Cartons slide on and off this cart platform all day. Design the surface they touch: it must grip them in transit, and must not shed paint or rust.

It lies on a powder-coated steel deck, 1,219 x 406 mm, whose long edges are rounded to 5 mm. Measured from the deck's centre, 4.8 mm blind rivets with 14 mm heads hold it at (50, 185), (-50, -185) and at the four corners (±580, ±185). The deck's holes are 5.1 mm.

The load is 8,900 N, evenly spread, and the steel underneath carries it. Parts are fitted at about 20 °C, and the cart then sees -10 to 50 °C. Quantity: 3,000 a year.

Bare aluminium 3003 has no paint to lose and does not rust, so the sheet is 1.5 mm 3003-H14. At 1,215 x 394 mm it ends on the flat of the deck, just short of the rounded edges.

Grip comes from embossed lugs, 20 x 3 mm on top and 1.2 mm high, with 45 degree flanks that the sheet can stretch into. Rows lean left and right in turn, so some lugs lie across any direction of slip.

Aluminium outgrows steel by 11e-6 x 580 x 30 = 0.19 mm at the corner rivets. The middle pair has round 6 mm holes and locates the sheet. The corners have 8 x 6 mm slots, hidden by the heads, with 1.6 mm each way.

The turret punch makes holes, slots and lugs. The lugs' centres keep 22 mm away from the rivets and from the middles of four plain lands, where the machine grips the sheet.

The part in CadQuery (millimetres):

```python
"""Tread sheet."""

from math import dist
import cadquery as cq

DECK_L = 1219
DECK_W = 406
TREAD_L, TREAD_W, TREAD_T = DECK_L - 4, DECK_W - 12, 1.5
LUG_L, LUG_W, LUG_H, LUG_PITCH, LUG_ANGLE = 20, 3, 1.2, 35, 45  # embossed, as the shop stocks no rolled tread plate
LUG_COLUMNS, LUG_ROWS, LAND_R = 34, 21, 22
TREAD_HOLE = 6
TREAD_SLOT = 8  # under the corner rivets' heads, so that the aluminium can grow lengthwise on the steel
RIVET_X, RIVET_MID_X, RIVET_Y = 580, 50, 185  # the middle pair stands beside a crossmember welded under the deck, and locates the sheet
MID_RIVETS = [(s * RIVET_MID_X, s * RIVET_Y) for s in (-1, 1)]
CORNER_RIVETS = [(i * RIVET_X, j * RIVET_Y) for i in (-1, 1) for j in (-1, 1)]
RIVETS = MID_RIVETS + CORNER_RIVETS
CLAMP_X = 525  # a plain land beside each corner rivet, where the turret grips the sheet
LANDS = RIVETS + [(i * CLAMP_X, j * RIVET_Y) for i in (-1, 1) for j in (-1, 1)]


def lug_places():
    """(x, y, angle) of each lug: staggered rows lean left and right in turn, and keep off the lands."""
    places = []
    for row in range(LUG_ROWS):
        count, y = LUG_COLUMNS - row % 2, (row - (LUG_ROWS - 1) / 2) * LUG_PITCH / 2
        places += [((i - (count - 1) / 2) * LUG_PITCH, y, LUG_ANGLE * (-1) ** row) for i in range(count)]
    return [place for place in places if all(dist(place[:2], land) > LAND_R for land in LANDS)]


lug = cq.Workplane("XY").slot2D(LUG_L + 2 * LUG_H, LUG_W + 2 * LUG_H).extrude(LUG_H, taper=45)
sheet = (
    cq.Workplane("XY")
    .rect(TREAD_L, TREAD_W)
    .pushPoints(MID_RIVETS)
    .circle(TREAD_HOLE / 2)
    .pushPoints(CORNER_RIVETS)
    .slot2D(TREAD_SLOT, TREAD_HOLE)
    .extrude(TREAD_T)
)
foot, skin = lug.faces("<Z").val().outerWire(), lug.faces("not <Z").vals()
under, top = sheet.faces("<Z").val(), sheet.faces(">Z").val()
faces = sheet.faces("not (<Z or >Z)").vals()
for side, z in ((under, 0), (top, TREAD_T)):  # embossed: both sides rise alike
    places = [cq.Location(cq.Vector(x, y, z), cq.Vector(0, 0, 1), angle) for x, y, angle in lug_places()]
    feet = [foot.moved(place) for place in places]
    faces.append(cq.Face.makeFromWires(side.outerWire(), side.innerWires() + feet))
    faces += [face.moved(place) for place in places for face in skin]

result = cq.Workplane(obj=cq.Solid.makeSolid(cq.Shell.makeShell(faces)))
```
